A motor's power lead, 7 mm across, leaves through a threaded nose and a cap nut. Your part goes between them. It must keep water out (IP67) and hold the lead against an 80 N pull.

Datum: the nose's flat end, which has a 7.5 mm bore. With the nut fully home, the room beyond it is 10 mm across and 5 mm long, and the nut's M11 thread runs 1.2 mm into it. Over its last 1.3 mm it narrows at 45° to the nut's 7.4 mm mouth. The nut turns while it closes. The lead is already in place, and fitters push the part along it by hand. Expect oil, washing water and a warm motor. 100,000 a year.

Grip and seal both come from rubber that has nowhere to go, so I make a sleeve slightly too big for its room. It is pressed in NBR, parted at its flat end.

Outside it is 9.9 mm, and the bore is 6.6 mm, a light stretch on the lead. That stretch swells the outside to √(9.9² + 7² − 6.6²), about 10.2 mm, so it does not slide freely into the 10 mm nut: the nut squeezes it by 0.1 mm all round, and would drag dry rubber round as it turns. Once the sleeve is on the lead, fitters must smear silicone grease on its outside and cone, and keep the bore dry for the grip. One end is flat for the nose. The other has a 45 degree cone to match the nut, which wedges it inward as it closes.

Free, it is 5.7 mm long, so the nut shortens it by 0.7. It holds about 220 mm³ of rubber, and the room round a 7 mm lead about 185. The rest has to press into the jacket, by some 0.35 mm all round. I estimate that this holds about 100 N; a pull test must confirm it.

The part in build123d (millimetres):

```python
"""Gland seal. A sleeve with a cone, drawn free: the nut squeezes it 0.35 into the jacket, where it holds about 100 N"""

from build123d import *

GLAND_BORE, GLAND_SEAL_D, GLAND_SEAL_BORE, GLAND_SEAL_L, GLAND_SQUEEZE = 7.4, 9.9, 6.6, 5, 0.7


def half_section(points):
    """The half section of a round feature through (radius, z) points."""
    with BuildSketch(Plane.XZ) as section:
        Polygon(*points, align=None)
    return section.sketch


outside, bore, tip, length = GLAND_SEAL_D / 2, GLAND_SEAL_BORE / 2, GLAND_BORE / 2, GLAND_SEAL_L + GLAND_SQUEEZE
with BuildPart() as seal:
    revolve(half_section([(bore, 0), (outside, 0), (outside, length - outside + tip), (tip, length), (bore, length)]))

result = seal.part
```
